Between a stator's iron and its coil heads there must be an insulator, the same piece at both ends. Datum: the stack's end face, on the axis.

- Stack: bore 80, twelve teeth 11 wide. Slots at 0°, 30° and so on, from 42.5 to 60.5 out, with 3 mm mouths that a winding needle passes.
- Slot liners stand 3 out of the stack and must stay uncrushed.
- Coils of 0.8 wire, wound under tension, begin 43.8 out; their heads reach 13 from the stack.
- A ring-shaped circuit board, 131 by 84 and 1.6 thick, lies 16 from the stack. It has three 2 mm holes at radius 63.3, at 30°, 150° and 270°.
- Room: rotor 78.8 across inside, housing bore 133 outside.
- 220 V, about 130 °C, varnish; 12,000 a year.

Twelve saddles, two walls and locating pegs in one insulating piece call for a moulding. PBT with 30% glass is stiff under wire tension. The plain grade burns, so it must be the flame-retardant one, UL 94 V-0.

Each tooth gets a saddle 4.5 high. That covers the 3 mm of liner and leaves 1.5 for a bevel, over which the wire turns without a sharp corner. The saddles are hollow from below, to walls of about 2.4, so they don't sink.

An inner lip 12.5 high keeps the wire off the rotor; its gaps widen upwards for needle and draft. The outer wall rises to 16 and carries the board. Three tapered pegs, 1.8 at the root, enter the board's holes and stand 0.9 through it. Everything draws along the axis, so a plain two-plate mould is enough.

The part in CadQuery (millimetres):

```python
"""End frame. It insulates the stack's end: a saddle on each tooth, a lip at the bore, and a wall that carries the board."""

from math import cos, radians, sin, tan
import cadquery as cq

DRAFT = 1
TEETH = 12
STATOR_BORE = 80
TOOTH_W, SLOT_TOP, SLOT_FLOOR, SLOT_MOUTH, SLOT_R = 11, 42.5, 60.5, 3, 1
HALF_PITCH = 180 / TEETH
LINER_OVER = 3
COIL_IN, COIL_GAP, COIL_BEND = 43.8, 0.3, 1.5
FRAME_T, FRAME_IN, FRAME_OUT, FRAME_WALL = LINER_OVER + COIL_BEND, 40.5, 64.5, 2.4
FRAME_LIP_T, FRAME_LIP_H, FRAME_H = 1.6, 12.5, 16
PEG_R, PEG_D, PEG_H, PEG_ANGLES = 63.3, 1.8, 2.5, (30, 150, 270)


def polar(radius, angle):
    return radius * cos(radians(angle)), radius * sin(radians(angle))


def lean(height, angle=DRAFT):
    return height * tan(radians(angle))


def ring(tool, start=0):
    """One copy of the tool per tooth, turned about the axis."""
    shape = tool.val()
    return cq.Workplane("XY").polarArray(0, start, 360, TEETH).eachpoint(lambda loc: shape.moved(loc))


def flank(along, off=0.0):
    """Half a slot's width at this distance from the axis, kept off the tooth by off."""
    return (along * sin(radians(HALF_PITCH)) - TOOTH_W / 2 - off) / cos(radians(HALF_PITCH))


SLOT = [(STATOR_BORE / 2 - 2, -SLOT_MOUTH / 2), (SLOT_TOP, -SLOT_MOUTH / 2), (SLOT_TOP, -flank(SLOT_TOP)), (SLOT_FLOOR, -flank(SLOT_FLOOR)),
        (SLOT_FLOOR, flank(SLOT_FLOOR)), (SLOT_TOP, flank(SLOT_TOP)), (SLOT_TOP, SLOT_MOUTH / 2), (STATOR_BORE / 2 - 2, SLOT_MOUTH / 2)]


def frame_slot():
    """The stack's slot, with a mouth that widens up through the lip."""
    mouth, top = SLOT_MOUTH / 2, FRAME_LIP_H + 1
    slot = (
        cq.Workplane("XY")
        .polyline(SLOT).close()
        .extrude(FRAME_T)
        .edges("|Z").edges(">>Y[-2] or <<Y[-2]").fillet(SLOT_R / 2)
        .edges("|Z and >X").fillet(SLOT_R)
    )
    widening = (
        cq.Workplane("YZ")
        .workplane(offset=FRAME_IN - 1)
        .polyline([(-mouth, 0), (mouth, 0), (mouth + lean(top), top), (-mouth - lean(top), top)]).close()
        .extrude(SLOT_TOP + 2 - FRAME_IN)
    )
    return slot.union(widening)


def saddle_bevels():
    """The wire bends over these, on each side of a saddle."""
    side, top, size = TOOTH_W / 2 + 0.2, FRAME_T + 0.2, COIL_BEND
    return (
        cq.Workplane("YZ")
        .workplane(offset=COIL_IN - 0.6)
        .polyline([(side, top - size), (side, top), (side - size, top)]).close()
        .extrude(COIL_OUT - COIL_IN + 0.7)
        .mirror("XZ", union=True)
    )


def saddle_hollow():
    """The saddles are cored from below, to an even wall."""
    r0, r1 = FRAME_IN + FRAME_WALL, FRAME_OUT - FRAME_WALL + 0.3
    core = cq.Sketch().rect(r1 - r0, TOOTH_W - 2 * FRAME_WALL).vertices().fillet(1)
    return (
        cq.Workplane("XY", origin=((r0 + r1) / 2, 0, 0))
        .placeSketch(core)
        .extrude(FRAME_T - FRAME_WALL, taper=2 * DRAFT)
    )


COIL_SIDE = TOOTH_W / 2 + COIL_GAP
COIL_OUT = (SLOT_FLOOR - COIL_GAP - COIL_SIDE * sin(radians(HALF_PITCH))) / cos(radians(HALF_PITCH))

lip, wall = FRAME_IN + FRAME_LIP_T, FRAME_OUT - FRAME_WALL
frame = (
    cq.Workplane("XZ")
    .polyline([(FRAME_IN, 0), (FRAME_OUT, 0), (FRAME_OUT - 0.2, FRAME_H), (wall + 0.2, FRAME_H), (wall, FRAME_T), (lip, FRAME_T), (lip - 0.15, FRAME_LIP_H), (FRAME_IN + 0.15, FRAME_LIP_H)])
    .close()
    .revolve(360, (0, 0, 0), (0, 1, 0))
    .edges("%CIRCLE").filter(lambda e: abs(e.radius() - wall) < 0.01).fillet(0.6)
)
frame = (
    frame
    .cut(ring(frame_slot()))
    .cut(ring(saddle_bevels(), HALF_PITCH))
    .cut(ring(saddle_hollow(), HALF_PITCH))
)

peg = cq.Solid.makeCone(PEG_D / 2, PEG_D / 2 - 0.15, PEG_H)
pegs = (
    cq.Workplane("XY")
    .pushPoints([(*polar(PEG_R, a), FRAME_H) for a in PEG_ANGLES])
    .eachpoint(lambda loc: peg.moved(loc))
)

result = frame.union(pegs)
```
